A disposable tip carries one liquid sample of 1 to 200 µL on a hand pipette, and is then thrown away. Depths are measured down from its mouth.
- Pipette nose: 4.75 mm across at its end, widening 0.07 mm per mm upward, seated at 7 mm. It must seal with 25 N or less and come off with 20 N or less. Liquid stays below it.
- Ejector sleeve: pushes on the mouth's rim; collar 6.4 to 7.4 mm across outside.
- Rack: 5.8 mm holes, flared to 6.1 mm at the top, at 9 mm pitch. The tip hangs loose with the rack's top face 17 mm down, and takes the 25 N there. The floor is 59 mm down.
- Wells: the last 15 mm enters a 3.5 mm opening.
- Nothing may leach into the sample; 121 °C steam.
- 48 million a year.

At 48 million a year, shot time rules, so the cone's wall below the rim is thin: 0.55 mm at most, 0.25 mm at the end. Medical polypropylene is clean, bears the steam and fills such walls.

The bore tapers with the nose and measures 4.71 mm at the seat, a 0.04 mm squeeze. Above about 6.4 mm it is 0.06 mm wider, so only a short band grips and the force stays low. I expect 22 N on and 17 N off, to be tested.

Below the nose there is room for about 350 µL. The tip is 51 mm long, with a 0.5 mm orifice, and is 3.1 mm across at 15 mm from its end.

Ten fins, 0.35 mm thick, end square at 17 mm down and 6.9 mm across. They overlap the flared hole by 0.4 mm, so 25 N gives 18 MPa. A solid shoulder there would be 1.3 mm thick and slow to cool. The fins thicken toward the rim, so they draw from the cavity.

CAD program (FreeCAD, mm):

```python
"""Tip. The mouth is at z = 0, and the tip hangs down from it."""

import FreeCAD as App
import Part
from FreeCAD import Vector
from math import radians, tan

wall = 1.2
rib_draft = 0.5
lead_in = 0.5
tip_l, shoulder = 51, 17
socket_d, socket_taper, socket_l, cone_seat = 5.2, 0.07, 10, 7  # tip 200
seal_top, seal_ramp, relief = 6.4, 0.3, 0.06  # above its sealing band the bore just clears the seated cone
lip_d, lip_h, lip_blend, collar_wall = 7.4, 1, 0.6, 0.4
neck_d, neck_bore = 5.4, 4.3
nozzle_l, nozzle_d, nozzle_bore, orifice_d = 9, 2.4, 1.7, 0.5
end_d = 1  # 0.8 would leave a wall too thin to fill
fins, fin_t, fin_top_d, fin_end_d = 10, 0.35, 7.2, 6.9
tip_bore = [(socket_d / 2 + lead_in, 0),
            *[((socket_d + relief - socket_taper * depth) / 2, -depth) for depth in (lead_in, seal_top - seal_ramp)],
            *[((socket_d - socket_taper * depth) / 2, -depth) for depth in (seal_top, socket_l)],
            (neck_bore / 2, -shoulder), (nozzle_bore / 2, nozzle_l - tip_l), (orifice_d / 2, -tip_l)]
tip_skin = [(lip_d / 2, 0), (lip_d / 2, -lip_h),
            *[((socket_d + relief - socket_taper * depth) / 2 + collar_wall, -depth) for depth in (lip_h + lip_blend, cone_seat)],
            (neck_d / 2, -shoulder), (nozzle_d / 2, nozzle_l - tip_l), (end_d / 2, -tip_l)]


def slope(angle):
    return tan(radians(angle))


def mirrored(points):
    """The whole outline of a shape of which the points are the right half."""
    return [*points, *[(-u, v) for u, v in reversed(points)]]


def polygon_face(points):
    return Part.Face(Part.makePolygon([*points, points[0]]))


def fin():
    """The tip stands on the square ends of its fins."""
    side = [(socket_d / 2 + collar_wall / 2, -lip_h), ((neck_bore + neck_d) / 4, -shoulder),
            (fin_end_d / 2, -shoulder), (fin_top_d / 2, -lip_h)]
    blade = polygon_face([Vector(x, -wall, z) for x, z in side]).extrude(Vector(0, 2 * wall, 0))
    section = mirrored([(fin_t / 2 + shoulder * slope(rib_draft), 0), (fin_t / 2, -shoulder)])
    draft = polygon_face([Vector(0, y, z) for y, z in section]).extrude(Vector(lip_d, 0, 0))
    return blade.common(draft)


profile = polygon_face([Vector(x, 0, z) for x, z in [*tip_bore, *reversed(tip_skin)]])
tip = profile.revolve(Vector(0, 0, 0), Vector(0, 0, 1), 360)
blade = fin()
tip = tip.multiFuse([blade.rotated(Vector(0, 0, 0), Vector(0, 0, 1), i * 360 / fins) for i in range(fins)])

result = tip.removeSplitter()
Part.show(result)
```
